Cooling air enters and leaves a robot's upright tail wall through two groups of slots, and each group needs a cover that keeps driving rain out; that makes 60 covers a year. From the middle of a group, the six slots are 38 mm wide, 4 mm high and 4 mm apart. Four M4 button screws at ±25 mm each way pass through cover and wall into a 60 mm fan or filter frame behind; their heads are 7.6 mm across. The nearest push button begins 45 mm to one side. The cover lives outdoors in sun and rain.

Rain falls or drives in sideways, so the only opening faces down. The front wall ends 30 mm below the middle, 8 mm lower than the lowest slot, and drops would have to rise to get in. The top slopes at about 39° to shed water. If the base lay dry on the wall, though, water running down the wall could creep behind its top edge to the highest slot, only 8 mm below. So before the screws go in, the base is bedded on a sealant that does not set, along its top and both sides; the bottom edge stays free to drain.

The mouth is 38 x 20 mm, or 760 mm². The slots have about 890 mm², so the hood throttles the air a little; a deeper hood would stick out more than these 24 mm.

Sixty a year do not pay for a mould, and the hollow with its undercut suits nylon powder, which needs no supports. PA12 walls of about 2 mm are enough for a part that carries nothing. Bare white PA12 does not stand the sun, however: it yellows and turns brittle over the years. So the hood gets a UV-resistant paint before it is fitted; a coat of 0.05 mm still leaves 0.15 mm beside each screw head.

The 60 mm square base matches the frame behind. The hood's body is 42 mm wide, which just clears the screw heads, and the same four screws hold everything.

CAD program (CadQuery, mm):

```python
"""Vent hood. Keeps the rain out of the tail's slots. y is up, and the air passes through the open underside.
Painted against the sun, and bedded on a sealant that does not set, along the top and both sides of its base"""

import cadquery as cq

CLEARANCE = {3: 3.4, 4: 4.5, 5: 5.5, 6: 6.6, 8: 9}
SKIN = 2
FAN_W = 60
FAN_SCREW = 25
VENT_W = 38
HOOD_REACH = 24

base = (
    cq.Workplane("XY")
    .box(FAN_W, FAN_W, SKIN, centered=(True, True, False))
    .edges("|Z")
    .fillet(4)
    .faces(">Z")
    .workplane()
    .rect(2 * FAN_SCREW, 2 * FAN_SCREW, forConstruction=True)
    .vertices()
    .hole(CLEARANCE[4])
)

hood = (
    cq.Workplane("YZ")
    .polyline([(-FAN_W / 2, SKIN), (28, SKIN), (10, HOOD_REACH), (-FAN_W / 2, HOOD_REACH)])
    .close()
    .extrude(VENT_W / 2 + SKIN, both=True)
)

air = (
    cq.Workplane("YZ")
    .polyline([(-23, 0), (23, 0), (23, 4), (9, HOOD_REACH - SKIN), (-FAN_W / 2, HOOD_REACH - SKIN), (-FAN_W / 2, SKIN), (-23, SKIN)])
    .close()
    .extrude(VENT_W / 2, both=True)
)

result = base.union(hood).cut(air)
```
